The rotor of a drone's motor turns on this shaft at up to 3,400 rpm. Heights in mm above the motor's mounting face, which is closed below 0:

- two 698 ball bearings, bore 8, fill 3 to 9 and 19 to 25;
- the rotor's hub has an 8 mm bore from 26.5 to 34, then a recess 12 across up to its top at 36;
- the propeller, bore 6, lies on the hub from 36 to 42, under a clamp plate 2.5 thick.

The propeller is screwed to the hub, so torque bypasses the shaft. Thrust lifts the hub with 52 N, and the lower bearing must take it. Quick turns of the aircraft tilt the hub with up to 5 N m. The propeller must run true to the bearings within 0.03.

The motor is open to rain. Four per aircraft, 600 a year.

Rain reaches the shaft, and it is turned 600 times a year, so free-cutting stainless 303 suits both. Bearing journal, hub seat and pilot are turned in one chucking, which keeps rotor and propeller true to the journal.

The journal is 7.975 mm, a sliding fit that retaining compound fills. From 26.5 mm up the shaft grows to 8.025 mm, a 0.025 mm press in the hub. An 11 mm collar sits in the hub's recess, so thrust pushes the hub against a shoulder and does not rely on the press fit. At the other end a circlip groove, 7.6 mm across, has its upper edge level with the lower bearing's underside. Its shoulder of 4.6 mm² sees 11 MPa at 52 N.

The 5 N m tilt bends the journal to about 100 MPa, within what 303 bears.

Above the collar a 5.99 mm pilot centres the propeller, and ends flush with the clamp plate at 44.5 mm. The foot stops 0.6 mm above the mounting face.

A looser pilot of 5.95 mm would not hold the propeller true within 0.03 mm. Its play would let the propeller sit 0.025 mm off centre. The journal's play lets the shaft lean in the bearings: it can be 0.0125 mm off at their upper end and 0.028 mm at the propeller's middle, 14 mm higher. Together that would be 0.053 mm off centre, a runout of 0.11 mm. The closer pilot does not cure the lean, which alone would make a runout of 0.06 mm. The journal stays at 7.975 mm, as a closer one could jam in the bearings, whose bores may be 0.008 mm under size. Instead, the pilot is trued under a dial gauge at assembly, to a runout of 0.01 mm, before the retaining compound sets. The pilot's play adds 0.01 mm, which makes a runout of 0.02 mm and leaves 0.01 mm for the tolerances of pilot and bore.

CAD program (CadQuery, mm):

```python
"""Motor shaft."""

import cadquery as cq

BOSS_H = 9
BEARING_W = 6
SHAFT_D = 8
SHAFT_PRESS = 0.025
PILOT_PLAY = 0.01  # adds as much to the propeller's runout, of which 0.03 is allowed
BELL_Z = 26
HUB_Z = 36
COLLAR = (11, 2)
CLIP_D, CLIP_T, SHAFT_END, JOURNAL_PLAY = 7.6, 0.8, 0.6, 0.025
PROP_HUB_T = 6
PROP_PILOT = 6
CLAMP_T = 2.5

CLIP_Z = BOSS_H - BEARING_W
SHAFT_TOP = HUB_Z + PROP_HUB_T + CLAMP_T
BELL_FLOOR = BELL_Z + 0.5
COLLAR_Z = HUB_Z - COLLAR[1]
SHAFT_R, TIGHT_R, PILOT_R, CLIP_GROOVE = (SHAFT_D - JOURNAL_PLAY) / 2, (SHAFT_D + SHAFT_PRESS) / 2, (PROP_PILOT - PILOT_PLAY) / 2, CLIP_T + 0.1
SHAFT_JOURNAL = [(SHAFT_R - 0.4, SHAFT_END), (SHAFT_R, SHAFT_END + 0.4), (SHAFT_R, BELL_FLOOR - 0.5), (TIGHT_R, BELL_FLOOR), (TIGHT_R, COLLAR_Z), (COLLAR[0] / 2, COLLAR_Z),
                 (COLLAR[0] / 2, HUB_Z - 0.2)]
SHAFT_PILOT = [(PILOT_R - 0.5, SHAFT_TOP), (PILOT_R, SHAFT_TOP - 0.5), (PILOT_R, HUB_Z - 0.2)]


def sleeve(outer, bore, z0, z1):
    return cq.Workplane("XY", origin=(0, 0, z0)).circle(outer / 2).circle(bore / 2).extrude(z1 - z0)


result = (
    cq.Workplane("XZ")
    .polyline([(0, SHAFT_END), *SHAFT_JOURNAL, *SHAFT_PILOT[::-1], (0, SHAFT_TOP)])
    .close()
    .revolve(360, (0, 0), (0, 1))
    .cut(sleeve(2 * SHAFT_D, CLIP_D, CLIP_Z - CLIP_GROOVE, CLIP_Z))
)
```
